In a below-knee prosthesis a toothed pin on the wearer's liner clicks down into a lock. This sliding catch holds it until a button is pressed. Datum: where the pin's upright axis crosses the slide's level axis.

- Pin: hardened steel, 8 mm, roots 5 mm, a tooth every 4 mm, grooves 1.5 mm high at the root. Each tooth is flat on top and slopes in underneath over 2.2 mm, so that it pushes the catch aside on its way down.
- Bore: 14.15 mm. A guide stops the slide's button end at 19 mm; the far end is closed at 23 mm.
- Spring: 8.4 mm across, 14 mm long as fitted, 15 N, 4.3 N/mm.
- The pin's 12 mm guide bush ends 4.1 mm above the slide's axis.
- A fixed screw's tip, 6 mm to one side, can stop rotation.
- Button: M6 thread, 16 mm deep, its face at 19 mm.
- Release at 30 N or less; about 3 mm of travel.
- Holds a 2 kg leg in swing, about 100 N.
- 300 a year.

The catch rubs on steel teeth at every fitting, so it is 420 stainless steel, hardened to 45 HRC. It is turned to 14 mm with an M6 stem for the button, then milled.

An 8.4 mm wide window lets the pin through. At its end a lip, 1.2 mm thick, enters the 1.5 mm groove and overlaps the tooth by 1.4 mm. Clearing that takes 15 + 1.4 x 4.3 = 21 N. Under the lip the window is longer, so only the lip touches the pin.

A notch in the top, 4 mm above the axis, passes 0.1 mm under the guide bush. Its end meets the bush after 3 mm and so limits the travel without another part. A flat 5.7 mm to one side runs past the screw's tip and keeps the lip upright. The spring sits in a 9 mm pocket, 5 mm deep.

The part in CadQuery (millimetres):

```python
"""Lock slide. The pawl: the lip at the end of its window drops over a tooth of the pin. Its own y points up."""

import cadquery as cq

BREAK = 0.5
SLIDE_D = 14
SLIDE_ENDS = (-19, 14)
SLIDE_FLAT = 4
SLIDE_KEY = 5.7
LIP_T = 1.2
LIP_X = 2.6
SLIDE_TRAVEL = 3
SLIDE_POCKET = (9, 5)
BUTTON_STEM = (6, 14)
GUIDE_BUSH = 12
LOCK_PIN_D = 8


def half(*points):
    """The half section of a round piece about z, through points (diameter, z)."""
    return cq.Workplane("XZ").polyline([(d / 2, z) for d, z in points]).close()


def slide_section():
    """The slide lies along its own z, with its button toward -z."""
    (low, high), (pocket, depth), (stem, reach) = SLIDE_ENDS, SLIDE_POCKET, BUTTON_STEM
    return half((0, low - reach), (stem - 1.4, low - reach), (stem, low - reach + 0.7), (stem, low - 1.6), (stem - 1.4, low - 1.6), (stem - 1.4, low), (SLIDE_D - 2 * BREAK, low), (SLIDE_D, low + BREAK),
                (SLIDE_D, high - BREAK), (SLIDE_D - 2 * BREAK, high), (pocket, high), (pocket, high - depth), (0, high - depth))


WINDOW_W, WINDOW_BACK, LIP_ROOM = LOCK_PIN_D + 0.4, -LOCK_PIN_D / 2 - SLIDE_TRAVEL - 0.3, LOCK_PIN_D / 2 + 0.7
FLAT_ENDS = (-GUIDE_BUSH / 2 - SLIDE_TRAVEL, GUIDE_BUSH / 2 + 1)


def window(end, top=0):
    return (
        cq.Workplane("XZ", origin=(0, top, 0))
        .center(0, (WINDOW_BACK + end) / 2)
        .slot2D(end - WINDOW_BACK, WINDOW_W, 90)
    )


slide = slide_section().revolve(360, (0, 0, 0), (0, 1, 0))

# the guide bush stands in this notch and ends the travel
notch = (
    cq.Workplane("XY")
    .box(2 * SLIDE_D, SLIDE_D, FLAT_ENDS[1] - FLAT_ENDS[0], centered=(True, False, True))
    .translate((0, SLIDE_FLAT, sum(FLAT_ENDS) / 2))
)
# the key screw's tip stands beside this flat and keeps the slide from turning
key_flat = (
    cq.Workplane("XY")
    .box(SLIDE_D, SLIDE_D, 4 * SLIDE_D, centered=(False, True, True))
    .translate((-SLIDE_KEY - SLIDE_D, 0, 0))
)

slide = (
    slide.cut(notch)
    .cut(key_flat)
    .cut(window(LIP_X).extrude(SLIDE_D, both=True))
    .cut(window(LIP_ROOM, SLIDE_FLAT - LIP_T).extrude(SLIDE_D))
)

result = slide
```
